Lower half of a small shear for candle wick of 1 to 3 mm; 10 a year, each good for 2,000 cuts an hour.

Origin: the wick's axis at the cutting face. The blade moves toward +y.

- Blade: hardened, 13.9 mm wide, sliding 0.02 mm above the face.
- Blade guide, on the same face: 10 mm thick, with a 3.5 mm wick hole on the axis. Two 4 mm dowels stand 5 mm out of it at x -8.5 and 13.5, y 2. M3 threads at the same x, y -11 and 15, pull the two together from below.
- Both slide as one into a window 16.1 mm high, from y -18.05 to 22.05, in a block that spans x -13.5 to 18.5. The die lies on the window's floor, and nothing may stand out below it.

The cylinder can push with 1,178 N if something jams. Cut pieces must drop away freely.

A sharp edge that works against a hard blade calls for tool steel. I use O1 at 60 HRC, milled soft with grinding stock, then hardened and ground on both faces and in the three close holes.

The window leaves 6.1 mm under the guide, so the die is 6 mm thick. It is 32 x 40 mm, flush with the block and with 0.1 mm of play along the stroke.

The wick hole is 4 mm. It is 0.25 mm larger all round than the guide's hole, so a wick end can't catch on the edge. From below it is opened to 6 mm, 3.5 mm deep. That leaves a 2.5 mm land, and the piece drops freely. Full thrust on that land is 1,178 / (4 x 2.5) = 118 N/mm², little for hardened steel.

The dowel holes are 4.02 mm, so the die slips on and off for regrinding. The M3 heads sink into counterbores 3.3 mm deep and stay clear of the floor.

The part in build123d (millimetres):

```python
"""Die. Origin: on the cutting face, 2.5 mm from the wick's axis toward +x, so the wick hole is at x -2.5. The hole is relieved from below."""

from math import radians, tan
from typing import NamedTuple
from build123d import *

UP = (0, 0, 1)
BOTH = (-1, 1)
STANDING = (Align.CENTER, Align.CENTER, Align.MIN)
CLEARANCE = {3: 3.4, 4: 4.5, 5: 5.5, 6: 6.6, 8: 9}
COUNTERBORE = {3: (6.5, 3.3), 4: (8, 4.5), 5: (10, 5)}
SMALL_EDGE = 0.3
WICK_X = -47
DOWEL_SLIP = 4.02
CUT_X = -44.5
DIE_W = 32
DIE_Y0 = -18
DIE_Y1 = 22
DIE_T = 6
DIE_HOLE = 4
DIE_SCREW_X = 11
DIE_SCREW_Y = (-11, 15)
DOWEL_Y = 2
DIE_WICK = WICK_X - CUT_X


class Outline(BaseSketchObject):
    """A polygon of corners (u, v) or (u, v, radius)."""

    def __init__(self, corners, mode=Mode.ADD):
        face = Face(Wire.make_polygon([corner[:2] for corner in corners]))
        for u, v, *radius in corners:
            if radius:
                face = face.fillet_2d(radius[0], [face.vertices().sort_by_distance((u, v, 0))[0]])
        super().__init__(face, mode=mode)


class Holes(NamedTuple):
    """Like holes, which start at spots on a face and run along way."""
    name: str
    way: tuple
    spots: list
    d: float
    depth: float
    end: str = "through"  # or "point", "flat"
    tap: float = 0
    tap_depth: float = 0
    counterbore: tuple = ()
    countersink: float = 0
    ream: bool = False


def sunk(name, way, spots, size, depth):
    return Holes(name, way, spots, CLEARANCE[size], depth, counterbore=COUNTERBORE[size])


def reamed(name, way, spots, d, depth, end="through"):
    return Holes(name, way, spots, d, depth, end, countersink=round(d) + 2 * SMALL_EDGE, ream=True)


def drill(*patterns):
    for h in patterns:
        with Locations(*[Plane(spot, z_dir=h.way) for spot in h.spots]):
            Cylinder(h.d / 2, h.depth, align=STANDING, mode=Mode.SUBTRACT)
            if h.end == "point":
                with Locations((0, 0, h.depth)):
                    Cone(h.d / 2, 0, h.d / 2 / tan(radians(59)), align=STANDING, mode=Mode.SUBTRACT)
            if h.tap:
                Cylinder(h.tap / 2, h.tap_depth, align=STANDING, mode=Mode.SUBTRACT)
            if h.counterbore:
                Cylinder(h.counterbore[0] / 2, h.counterbore[1], align=STANDING, mode=Mode.SUBTRACT)
            if h.countersink:
                Cone(h.countersink / 2, 0, h.countersink / 2, align=STANDING, mode=Mode.SUBTRACT)


def rectangle(u0, u1, v0, v1, *radius):
    return [(u0, v0, *radius), (u1, v0, *radius), (u1, v1, *radius), (u0, v1, *radius)]


def die_screws(z):
    return [(s * DIE_SCREW_X, y, z) for s in BOTH for y in DIE_SCREW_Y]


def dowels(z):
    return [(s * DIE_SCREW_X, DOWEL_Y, z) for s in BOTH]


DIE_OUTLINE = rectangle(-DIE_W / 2, DIE_W / 2, DIE_Y0, DIE_Y1, 2)
DIE_HOLES = [
    sunk("screws", UP, die_screws(-DIE_T), 3, DIE_T),
    reamed("dowels", UP, dowels(-DIE_T), DOWEL_SLIP, DIE_T),
    Holes("wick hole", UP, [(DIE_WICK, 0, -DIE_T)], DIE_HOLE, DIE_T, counterbore=(6, 3.5), ream=True),
]

with BuildPart() as die:
    with BuildSketch():
        Outline(DIE_OUTLINE)
    extrude(amount=-DIE_T)
    drill(*DIE_HOLES)

result = die.part
```
